Four motor leads leave through an outlet whose lower half is already fixed. This part closes it and grips the leads, so that a 15 N pull on one never reaches its solder joint.

Datum: the motor's axis in the stator's rear face; z rearwards, y outwards. The holder's seat is at z = 8.2. Two round anvils, 0.5 mm in radius, cross under the leads at y = 26.75 and 30.45, with their tips at z = 6.9. The leads are 1.6 mm thick, at x = ±2.6 and ±7.8, and turn outwards in y. Three 1.45 mm studs stand at x = 0 and ±5.2, y = 29.7; their formed heads must stay below z = 10.8. Each stands on a fin of the holder, 1.9 mm wide, which rises to the seat between two leads. The holder's front wall, z = 3.2 to 4.6, ends in five teeth, 2.5 mm apart and 1 mm high, from y = 31. Its corner posts are 2.4 mm wide and end at y = 31.3.

At assembly it is lowered, with the stator, into a notch in the motor's rear bell, 23.4 mm wide and 9.3 mm deep, with 1.2 mm V-grooves at y = 26.1. These are sizes at the notch's mouth; all its walls lean in by 2 degrees toward the floor. Stay below y = 36. Make 100,000 a year.

Squeezing alone is a poor grip on a smooth lead, so I make it bend. A rib over each lead comes down midway between the anvils and reaches 0.93 mm below the seat. The lead has to kink round it, and over each anvil it is squeezed from 1.6 to 1.3 mm. The grip is still to be pull-tested.

The cap is moulded in unfilled PA6. Its rear wall runs to z = 10.2, which leaves 0.6 mm for the stud heads. The holes are 1.6 mm, with a small lead-in.

The leads leave through one slot, 19.4 mm wide with a flared rim, which needs a slide in the mould. The front edge repeats the holder's teeth with a 0.15 mm seam. The roof ends at y = 35.2.

A foot with V-ribs stands in the bell's notch. Its sides slope by 20 degrees, so it finds the notch by itself, and it ends 0.2 mm short of the notch's floor. Its V-ribs are 1.05 mm deep, with flanks at 45 degrees, because the notch's draft narrows the grooves more than the straight sides. At z = 8.2, ribs of the grooves' full 1.2 mm would clear the flanks by only 0.01 mm, against 0.14 mm at the straight sides, and could jam. At 1.05 mm they clear them by 0.11 mm.

The part in build123d (millimetres):

```python
"""Lead cap. Origin on the motor's axis, in the stack's rear face."""

import math
from build123d import *

SIDE = 56
REAR_L = 10.8
INNER_DRAFT = 2
REAR_FLOOR = 1.5
LEAD_IN = 0.3
LINER_DRAFT = 0.5
STUD_PLAY = 0.15
BOARD_T = 1
BOARD_H = 5.6
LEAD_D = 1.6
LEAD_PITCH = 5.2
LEAD_X = [(1.5 - k) * LEAD_PITCH for k in range(4)]  # orange, blue, red, yellow
ANVIL_AT, ANVIL_SPAN, ANVIL_R, LEAD_GRIP = 26.75, 3.7, 0.5, 1.3  # a rib on the cap kinks each lead between two anvils and squeezes it by a fifth
RIB_AT, RIB_W = ANVIL_AT + ANVIL_SPAN / 2, 2.6
KINK_R = ANVIL_R + LEAD_GRIP / 2
KINK_ANGLE = math.degrees(math.asin(ANVIL_SPAN / 4 / KINK_R))
RIB_H = 2 * KINK_R * (1 - math.cos(math.radians(KINK_ANGLE)))
CAP_STUD_AT = 29.7
CAP_STUD_D = 1.45
FIN_X = [(1 - k) * LEAD_PITCH for k in range(3)]
OUTLET_W, OUTLET_H, OUTLET_FROM, OUTLET_TO, OUTLET_PLAY = 23.4, 7.2, 1.5, 10.2, 0.15
OUTLET_END_PLAY = 0.2  # the bell seats on the stack, never on the outlet
VEE_AT, VEE_DEPTH = 26.1, 1.05  # V-ribs hold the outlet in the bell's notch, whose draft narrows its 1.2 grooves
BOARD_TOP = BOARD_H + BOARD_T
HOLDER_L = BOARD_TOP + LEAD_D
POST_W, POST_H, ROOF_H, NICK_H = 2.4, 3.3, 5, 1  # a nick shows between each post and the cap's roof
JAW_FROM, JAW_TO, JAW_H, JAW_TEETH, JAW_PITCH, JAW_TOOTH_H, SEAM = 3.2, 4.6, 3, 5, 2.5, 1, 0.15
MOUTH_W, MOUTH_CHAMFER = 19.4, 0.5
FOOT_DRAFT = 20  # leads the cap into the bell's notch


def tan(degrees):
    return math.tan(math.radians(degrees))


def polar(radius, degrees):
    return radius * math.cos(math.radians(degrees)), radius * math.sin(math.radians(degrees))


def both_sides(points):
    """An outline that is symmetric about the y axis, from its right half."""
    return [*points, *((-x, y) for x, y in reversed(points))]


def notch_side(half_width):
    """One side of the foot in the bell's notch, with its V-rib, from the inside outward."""
    return [(half_width, VEE_AT - VEE_DEPTH), (half_width + VEE_DEPTH, VEE_AT), (half_width, VEE_AT + VEE_DEPTH)]


def saw_teeth(lift):
    """The toothed seam between holder and cap, from right to left."""
    return [((JAW_TEETH - k) * JAW_PITCH / 2, SIDE / 2 + JAW_H + lift + JAW_TOOTH_H * (k % 2)) for k in range(2 * JAW_TEETH + 1)]


def round_rib(y, foot, tip):
    """Section (y, z) of an anvil or a rib: drafted flanks and a round tip."""
    way = math.copysign(1, tip - foot)
    flank, rise = polar(ANVIL_R, INNER_DRAFT)
    neck = tip - way * (ANVIL_R - rise)
    root = flank + abs(neck - foot) * tan(INNER_DRAFT)
    with BuildSketch(Plane.YZ) as section:
        with BuildLine():
            Polyline((y - flank, neck), (y - root, foot), (y + root, foot), (y + flank, neck))
            ThreePointArc((y + flank, neck), (y, tip), (y - flank, neck))
        make_face()
    return section.sketch


def cap_mouth():
    """The slot through which the leads leave the cap, with a flared rim."""
    top, middle, length = SIDE / 2 + OUTLET_H, (JAW_TO + HOLDER_L) / 2, HOLDER_L - JAW_TO
    with BuildPart() as mouth:
        for y, grow in ((SIDE / 2 + JAW_H - 0.5, 0.02), (top - MOUTH_CHAMFER, 0.1), (top, 0.1 + MOUTH_CHAMFER)):
            with BuildSketch(Plane.XZ.offset(-y)):
                with Locations((0, middle)):
                    Rectangle(MOUTH_W + 2 * grow, length + 2 * grow)
        loft(ruled=True)
    return mouth.part


half, top, back = OUTLET_W / 2 - OUTLET_PLAY, SIDE / 2, REAR_L - REAR_FLOOR - OUTLET_END_PLAY
foot = half - HOLDER_L * tan(INNER_DRAFT)
jaw = half - POST_W - 0.1
with BuildPart() as cap:
    # rear wall: its foot stands in the notch, behind the holder
    with BuildSketch(Plane.XY.offset(HOLDER_L)):
        Polygon(*both_sides([*notch_side(foot), (foot, top + 1)]), align=None)
    extrude(amount=back - HOLDER_L, taper=FOOT_DRAFT)
    with BuildSketch(Plane.XY.offset(HOLDER_L)):
        with Locations((0, top)):
            Rectangle(2 * half, OUTLET_H, align=(Align.CENTER, Align.MIN))
    extrude(amount=OUTLET_TO - HOLDER_L, taper=LINER_DRAFT)

    # roof, which drops toward each post, cheeks and toothed jaw
    with BuildSketch(Plane.XY.offset(HOLDER_L)):
        Polygon(*both_sides([(half - POST_W, top + ROOF_H), (half - POST_W, top + POST_H + NICK_H), (half, top + POST_H + NICK_H), (half, top + OUTLET_H)]), align=None)
    extrude(amount=OUTLET_FROM - HOLDER_L, taper=LINER_DRAFT)
    with BuildSketch(Plane.XY.offset(HOLDER_L)):
        Polygon((-half, top + OUTLET_H), (-half, top + POST_H), (-jaw, top + POST_H), (-jaw, top + JAW_H + SEAM), *reversed(saw_teeth(SEAM)),
                (jaw, top + JAW_H + SEAM), (jaw, top + POST_H), (half, top + POST_H), (half, top + OUTLET_H), align=None)
    extrude(amount=JAW_FROM - HOLDER_L, taper=LINER_DRAFT)
    add(cap_mouth(), mode=Mode.SUBTRACT)

    # a rib across each lead, and holes for the studs
    for x in LEAD_X:
        extrude(Pos(x, 0) * round_rib(RIB_AT, HOLDER_L + 0.2, HOLDER_L - RIB_H), amount=RIB_W / 2, both=True)
    with Locations(Plane((0, CAP_STUD_AT, HOLDER_L), x_dir=(1, 0, 0), z_dir=(0, 0, -1))), Locations(*((x, 0) for x in FIN_X)):
        CounterSinkHole((CAP_STUD_D + STUD_PLAY) / 2, (CAP_STUD_D + STUD_PLAY) / 2 + LEAD_IN / 2, OUTLET_TO - HOLDER_L, 60)

result = cap.part
```
